This is the lower half of a toy airplane's body, 100,000 a year. Datum: x right, y toward the nose, z up from the seam with the upper half.

- Body from y = -240 to 174, up to 45 mm wide; at most 15 g.
- Upper half: two 4 mm pegs, 3 mm long, at y = -235.5 and 163.
- Belly plate, 29 x 146 mm, glued at z = -18.5 from y = -22 to 124.
- Control board on that plate, 23 x 56 mm, centred at y = 12, its underside at z = -14.2.
- Battery 20 x 35 x 9 mm, centred at y = 89.5, put in from below; it must not shift.
- Battery door in the belly plate, 22.6 mm wide, hinged at y = 52, its free end at y = 115.8 and its inner face at z = -18.5. The free end goes 0.6 mm further in to click shut. A barbed spring latch on it, 10 mm wide, takes y = 110.4 to 116.9 and reaches up to z = -8.4.
- Battery connector, 7 x 4 mm and 13 mm long, hangs upright on its leads at y = 58 and is drawn out through the door's opening.
- Two landing gear sockets at y = -96 and 130, bodies 19.5 x 4 mm and 13 mm deep, flanges 22 x 8 mm on the same level as the plate. A tongue on each one's rear face needs room to spring.
- Landing load: 3.2 N up at a wheel, which at the rear socket is 54.5 mm to one side.
- A fin under the tail, at least 10 mm clear of the floor, which is at z = -52.

A solid half would weigh about 40 g in foam of 150 g/L, so this is a steam-moulded shell with 3 mm walls and solid ends. The cavity forms the skin, fin and belly openings; the core forms the room inside.

The belly is 20.5 mm deep and is cut flat at 18.5 for the plate. A plain 3 mm offset would leave 1 mm of foam there, so the floor inside is raised to z = -15.5.

The battery gets a roofed pocket of 21 x 37 x 10 mm. Two pads in its side walls pinch the cell by up to 0.2 mm a side. The rear wall has an 8 mm way for the lead.

Ribs across the shell surround the lower 7.5 mm of both gear sockets and spread the landing load into the skin. Behind each socket the foam is cut back for the tongue. The fin tapers from about 4.4 to 3 mm, the least this foam allows, and ends at z = -39, 13 mm above the floor.

The model, in CadQuery:

```python
"""Lower fuselage."""

import math
import cadquery as cq

FOAM_DRAFT = 1.5
OPENING_DRAFT = 3
DRAFT = 1
WALL = 1
FOAM_WALL = 3
VENT_DEPTH = 0.2
FUSELAGE_ROWS = [
    (-240, 10.5, 10.5, 10.5, 2, 2),
    (-235, 12.7, 12.7, 12.7, 2, 2),
    (-223, 16.2, 16.2, 16.2, 2, 2),
    (-205, 19, 18.5, 18.5, 2.1, 2.1),
    (-150, 21, 20, 20, 2.4, 2.6),
    (-95, 21, 21.5, 20.5, 2.7, 3.4),
    (-25, 21.5, 22.5, 20.5, 2.6, 3.5),
    (20, 22, 23, 20.5, 2.3, 3.5),
    (60, 22.5, 24.5, 20.5, 2.2, 3.5),
    (100, 22, 25.5, 20.5, 2.1, 3.5),
]
NOSE_Y = 174
HOLLOW_REAR, HOLLOW_FRONT = -231, 157  # the ends are solid
PEG_Y, PEG_D, PEG_L = (-235.5, 163), 4, 3  # locate the upper shell on the lower
TAIL_RINGS, RING_R = FUSELAGE_ROWS[1:3], 0.6
END_MARK_D = 3  # the filler's mark in the middle of the flat end
FIN_ROWS = [(-12, -158, -212, 4.6), (-38, -184, -205, 3.8), (-39, -185, -204.5, 3)]  # ventral fin: z, front, rear, thickness
BELLY_Z = -18.5  # the flat that the belly plate and the gear sockets are glued to
BOARD_BAY = (11.9, -18, 49, -14)
PLUG_ROOM = (9, 48, 66.5, -8.5)
LEAD_WAY = (4, 65, 73, -8.5)  # through the wall that stops the battery
BATTERY_POCKET = (10.5, 71, 108, -8.5)
LATCH_ROOM = (5.5, 107, 117.5, -4)
BATTERY_PINCH, PINCH_LENGTH = 9.7, 10  # two pads of the pocket's walls press the cell's edges
GEAR_RIB_REAR, GEAR_RIB_FRONT, GEAR_RIB_TOP, TONGUE_ROOM = 6, 4.8, -11, 2.9  # ribs round the gear sockets, with room for the tongue to spring
PLATE_REAR = -22
DOOR_HALF = 11.3
DOOR_FRONT = 115.8
DOOR_GAP = 0.25
DOOR_OVERTRAVEL = 0.6  # the barb dips as it springs back, so the door's free end goes this far past flush to click shut
DOOR_ROOM = (DOOR_HALF + DOOR_GAP, BATTERY_POCKET[1], DOOR_FRONT + 1, BELLY_Z + DOOR_OVERTRAVEL)  # its recess in the foam
BATTERY_Y = (BATTERY_POCKET[1] + BATTERY_POCKET[2]) / 2
MAIN_GEAR_Y = -96
NOSE_GEAR_Y = 130
WIRE_D = 1.2
LOOP_HALF = 7.7
GEAR_FLANGE, GEAR_SLOT_W, GEAR_SLOT_DEPTH = (22, 8, 1.2), 1.4, 12
GEAR_SLOT_HALF = LOOP_HALF + WIRE_D / 2 + 0.2
GEAR_TONGUE_HALF = 4.5
GEAR_SLIT = 1.3


def slope(degrees):
    return math.tan(math.radians(degrees))


def oblong(half, rear, front, z, radius=0, x=0):
    """A level rectangle."""
    sketch = cq.Sketch().rect(2 * half, front - rear)
    if radius:
        sketch = sketch.vertices().fillet(radius)
    return sketch.moved(cq.Location(cq.Vector(x, (rear + front) / 2, z)))


def drafted(half, rear, front, z, to, draft, radius=0, x=0):
    """A block with that outline at z, which widens by the draft on its way to the other height."""
    more = abs(to - z) * slope(draft)
    outlines = [oblong(half + m, rear - m, front + m, h, radius and radius + m, x) for m, h in ((0, z), (more, to))]
    return cq.Workplane("XY").placeSketch(*outlines).loft(ruled=True)


def section(y, half, bottom, full_bottom, base=0):
    """The outline across the lower half at y. It leans in from the base plane by the draft."""
    lean = slope(FOAM_DRAFT) * bottom
    turns = [k * math.pi / 400 for k in range(401)]
    drop = [math.sin(t) ** (2 / full_bottom) if 0 < k < 400 else 0 for k, t in enumerate(turns)]
    fine = [
        cq.Vector((half - lean * d) * math.copysign(abs(math.cos(t)) ** (2 / full_bottom), math.cos(t)), y, base - bottom * d)
        for t, d in zip(turns, drop)
    ]
    run = [0]
    for a, b in zip(fine, fine[1:]):
        run.append(run[-1] + (b - a).Length)
    points, i = [fine[0]], 0
    for k in range(1, 12):
        s = run[-1] * k / 12
        while run[i + 1] <= s:
            i += 1
        points.append(fine[i] + (fine[i + 1] - fine[i]) * ((s - run[i]) / (run[i + 1] - run[i])))
    points.append(fine[-1])
    ways = [cq.Vector(-lean, 0, -way * bottom).normalized() * (run[-1] / 12) for way in (1, -1)]
    seam = cq.Edge.makeLine(cq.Vector(half, y, base), cq.Vector(-half, y, base))
    belly = cq.Edge.makeSpline(points, tangents=ways, parameters=list(range(13)), scale=False)
    return cq.Wire.assembleEdges([seam, belly])


def even(rows, count):
    """Rows at even steps, on curves that pass through the given ones and never overshoot them."""
    steps = [math.hypot(b[0] - a[0], max(abs(v - u) for u, v in zip(a[1:], b[1:]))) for a, b in zip(rows, rows[1:])]
    rates = [[(v - u) / h for u, v in zip(a, b)] for a, b, h in zip(rows, rows[1:], steps)]
    slopes = [rates[0], *([2 * p * q / (p + q) if p * q > 0 else 0 for p, q in zip(a, b)] for a, b in zip(rates, rates[1:])), rates[-1]]
    out = []
    for i in range(count):
        s, k = i * sum(steps) / (count - 1), 0
        while k < len(steps) - 1 and s > steps[k]:
            s, k = s - steps[k], k + 1
        t, h = s / steps[k], steps[k]
        out.append([(1 + 2 * t) * (1 - t) ** 2 * a + t * (1 - t) ** 2 * h * p + t * t * (3 - 2 * t) * b + t * t * (t - 1) * h * q for a, b, p, q in zip(rows[k], rows[k + 1], slopes[k], slopes[k + 1])])
    return out


def dome(row, tip):
    """Rows that close a body from this row to its tip, growing rounder as they shrink."""
    y, half, top, bottom, full_top, full_bottom = row
    return [(y + (tip - y) * math.sqrt(1 - f * f), half * f, top * f, bottom * f * (2 - f), 2 + (full_top - 2) * f * f, 2 + (full_bottom - 2) * f * f) for f in (0.98, 0.93, 0.85, 0.75, 0.6, 0.45, 0.3, 0.2, 0.1)]


def fuselage_rows():
    return even(FUSELAGE_ROWS + dome(FUSELAGE_ROWS[-1], NOSE_Y), 64)


def fuselage_skin(inset=0, rear=-math.inf, front=math.inf):
    """The fuselage's lower half, or a length of it made smaller by inset, whose room reaches past the seam."""
    past = 1 if inset else 0
    sections = [
        section(y, half - inset, bottom - inset + past, full_bottom, past)
        for y, half, _, bottom, _, full_bottom in fuselage_rows()
        if rear - 8 < y < front + 8
    ]
    return cq.Workplane(obj=cq.Solid.makeLoft(sections))


def gear_socket_body(y=0, z=0):
    half, wall = GEAR_SLOT_HALF + WALL, GEAR_SLOT_W / 2 + WALL
    return drafted(half, y - wall, y + wall, z + GEAR_SLOT_DEPTH + WALL, z, DRAFT, 0.6)


def tail_rings():
    return [
        cq.Solid.makeTorus(radius + RING_R / 3, RING_R).moved(cq.Plane((0, y, 0), xDir=(0, 0, -1), normal=(0, 1, 0)).location)
        for y, radius, *_ in TAIL_RINGS
    ]


def bulkhead(rear, front, z=0):
    """A wall across a shell, which thickens from z toward the skin."""
    return drafted(30, rear, front, z, -30, DRAFT)


def pegs():
    return [cq.Solid.makeCone(PEG_D / 2 + 0.1, PEG_D / 2 - 0.1, PEG_L + 1, cq.Vector(0, y, 1), cq.Vector(0, 0, -1)) for y in PEG_Y]


def end_mark():
    return cq.Solid.makeCone(END_MARK_D / 2, END_MARK_D / 2 + 1, 1, cq.Vector(0, FUSELAGE_ROWS[0][0] + VENT_DEPTH, 0), cq.Vector(0, -1, 0))


def battery_pocket():
    ceiling = BATTERY_POCKET[3]
    pocket = drafted(*BATTERY_POCKET, -25, OPENING_DRAFT, 1)
    for side in (1, -1):
        pocket = pocket.cut(drafted(2, BATTERY_Y - PINCH_LENGTH / 2, BATTERY_Y + PINCH_LENGTH / 2, ceiling + 1, -26, -FOAM_DRAFT, 1, side * (BATTERY_PINCH + 2)))
    return pocket


def lower_shell_cuts():
    """The flats on the belly, its openings and the pockets of the gear sockets."""
    cuts = [drafted(30, PLATE_REAR - 0.2, NOSE_GEAR_Y + GEAR_FLANGE[1] / 2 + 0.2, BELLY_Z, -25, 45)]
    cuts.append(drafted(30, MAIN_GEAR_Y - GEAR_FLANGE[1] / 2 - 0.2, MAIN_GEAR_Y + GEAR_FLANGE[1] / 2 + 0.2, BELLY_Z, -25, 45))
    cuts += [battery_pocket(), *(drafted(*room, -25, OPENING_DRAFT, 1) for room in (BOARD_BAY, PLUG_ROOM, LEAD_WAY, LATCH_ROOM, DOOR_ROOM))]
    for y in (MAIN_GEAR_Y, NOSE_GEAR_Y):
        cuts += [gear_socket_body(y, BELLY_Z), drafted(GEAR_TONGUE_HALF + GEAR_SLIT, y - TONGUE_ROOM, y, GEAR_RIB_TOP + 1, -25, FOAM_DRAFT)]
    return cuts


def lower_shell_outside():
    outlines = [
        cq.Sketch().slot(front - rear - thick, thick, angle=90).moved(cq.Location(cq.Vector(0, (front + rear) / 2, z)))
        for z, front, rear, thick in FIN_ROWS
    ]
    fin = cq.Workplane("XY").placeSketch(*outlines).loft(ruled=True)
    shell = fuselage_skin().union(fin)
    for cut in [*tail_rings(), end_mark(), *lower_shell_cuts()]:
        shell = shell.cut(cut)
    return shell


def lower_shell_room():
    half, _, front, ceiling = BATTERY_POCKET
    room = fuselage_skin(FOAM_WALL, HOLLOW_REAR, HOLLOW_FRONT)
    walls = [bulkhead(-260, HOLLOW_REAR, 2), bulkhead(HOLLOW_FRONT, 200, 2)]
    walls.append(drafted(half + FOAM_WALL, PLUG_ROOM[2] - 0.5, front + FOAM_WALL, ceiling + FOAM_WALL, -25, OPENING_DRAFT, 2))  # roof and walls of the battery's pocket
    walls += [bulkhead(y - GEAR_RIB_REAR, y + GEAR_RIB_FRONT, GEAR_RIB_TOP) for y in (MAIN_GEAR_Y, NOSE_GEAR_Y)]
    walls += [bulkhead(back, ahead, BELLY_Z + FOAM_WALL) for back, ahead in ((PLATE_REAR - 5, HOLLOW_FRONT + 5), (MAIN_GEAR_Y - 9, MAIN_GEAR_Y + 9))]
    walls.append(bulkhead(front, DOOR_ROOM[2] + FOAM_WALL, DOOR_ROOM[3] + FOAM_WALL))  # the floor over the door's recess
    for wall in walls:
        room = room.cut(wall)
    for peg in pegs():
        room = room.union(peg)
    return room


result = lower_shell_outside().cut(lower_shell_room())
```
